Eight pistons of an air pump must move exactly together, and this part drives them. They stand in a row along y at 9 pitch, at x = 0, with heads 5.5 across and 2 high; above each head a spring, 5.4 across and 4.6 long, presses it down with 8 N. A comb below, held to the plate by three M3 screws at x = -7, y = 0 and ±27, carries the heads. A 6.35 lead screw runs at x = 10, y = 0; its nut lies on top, with M3 threads at y = ±8. Two ball bushes, 10 x 15, guide it at x = 10, y = ±21. At the bottom of the stroke it pushes two columns, 7 across, at x = 10, y = ±33. A home vane stands at the +y end, held on top by two M3 screws at x = 6.5 and 13.5, y = 31. Seals drag with about 21 N in all, and the screw could give up to 158 N. A fixed wall stands at x = 18, a cover at x = -17.5. 300 a year.

Everything here depends on hole positions, so the plate is milled from 6061 and the bush seats and piston pockets are cut in one set-up.

It is 28 x 74 and 10 thick, and stays 1 clear of the fixed wall. Eight blind pockets, 6 wide and 6.6 deep, take each head with its spring. The 0.5 of play lets a piston align itself with its bore, while the spring removes end play.

The seals pull 10 beside the screw: 21 x 10 = 210 N mm, about 7 N at each end of the two bushes, which is little. The columns stand in line with the screw, so ejecting adds no tilt. The bushes' bores leave 2 to the plate's edge and to the nearest pockets; they are reamed for a slip fit and retaining compound, since a press fit would pinch the balls. The nut's screw heads are sunk 3.2 from below.

The model, in CadQuery:

```python
"""Piston plate. x and y are the brief's; z counts from the underside of the pump's cylinder block, so the plate's underside lies at z = 76 with the pump emptied."""

import math
import cadquery as cq

PITCH = {3: 0.5, 4: 0.7, 5: 0.8, 6: 1.0}  # ISO metric coarse
CLEAR = {3: 3.4, 4: 4.5, 5: 5.5}
SINK_D = {3: 6, 4: 7.5, 5: 9}  # counterbores for ISO 4762 cap screws
DRILL_POINT = 140
SLIP = 0.02
LEAD_IN = 0.3
WELL_PITCH = 9
CHANNELS = 8
M3_SINK = 3.2
FLAG_HOLES = [(-3.5, 6.5), (3.5, 6.5)]
NUT_HOLES = 8
CHANNEL_Y = [WELL_PITCH * (k - (CHANNELS - 1) / 2) for k in range(CHANNELS)]
PISTON_HEAD_H = 2
PISTON_POCKET = 6
PISTON_SPRING_L = 4.6
DRIVE_X = 10
ROD_Y = 21
PISTON_PLATE_X = (-11, 17)
PISTON_PLATE_L = 74
PISTON_PLATE_Z = 76
PISTON_PLATE_T = 10
PISTON_PLATE_TOP = PISTON_PLATE_Z + PISTON_PLATE_T
KEEPER_SCREWS = [(-7, y) for y in (-27, 0, 27)]
BUSH_D = 10
P_SCREW_D = 6.35
P_FLAG = (DRIVE_X, 37.5)


def point(d):
    return d / 2 / math.tan(math.radians(DRILL_POINT / 2))


def tapped(d, deep):
    core, floor = d - PITCH[d], deep + 1.6 * PITCH[d]
    profile = [(0, 0), (d / 2, 0), (d / 2, -deep), (core / 2, -deep), (core / 2, -floor), (0, -floor - point(core))]
    return cq.Workplane("XZ").polyline(profile).close().revolve(360, (0, 0, 0), (0, 1, 0)).val()


P_NUT_SCREWS = [(DRIVE_X, -NUT_HOLES), (DRIVE_X, NUT_HOLES)]
CHANNEL_SPOTS = [(0, y) for y in CHANNEL_Y]
ROD_SPOTS = [(DRIVE_X, -ROD_Y), (DRIVE_X, ROD_Y)]
FLAG_SPOTS = [(P_FLAG[0] + x, P_FLAG[1] - y) for x, y in FLAG_HOLES]

# The underside's y runs backwards; its hole patterns are symmetric about y = 0.
underside = cq.Workplane(cq.Plane(origin=(0, 0, PISTON_PLATE_Z), xDir=(1, 0, 0), normal=(0, 0, -1)))
top = cq.Workplane("XY", origin=(0, 0, PISTON_PLATE_TOP))

plate = (
    cq.Workplane("XY", origin=(sum(PISTON_PLATE_X) / 2, 0, PISTON_PLATE_Z))
    .box(PISTON_PLATE_X[1] - PISTON_PLATE_X[0], PISTON_PLATE_L, PISTON_PLATE_T, centered=(True, True, False))
    .edges("|Z")
    .fillet(2)
)

plate = (
    plate.copyWorkplane(underside)
    .pushPoints(CHANNEL_SPOTS)
    .hole(PISTON_POCKET, PISTON_HEAD_H + PISTON_SPRING_L)
    .pushPoints([(DRIVE_X, 0)])
    .hole(P_SCREW_D + 0.65)
    .pushPoints(P_NUT_SCREWS)
    .cboreHole(CLEAR[3], SINK_D[3], M3_SINK)
    .pushPoints(KEEPER_SCREWS)
    .cutEach(lambda loc: tapped(3, 7).moved(loc), useLocalCoords=True)
)

plate = (
    plate.copyWorkplane(top)
    .pushPoints(ROD_SPOTS)
    .cskHole(BUSH_D + SLIP, BUSH_D + SLIP + 2 * LEAD_IN, 90)
    .pushPoints(FLAG_SPOTS)
    .cutEach(lambda loc: tapped(3, 6).moved(loc), useLocalCoords=True)
)

result = plate
```
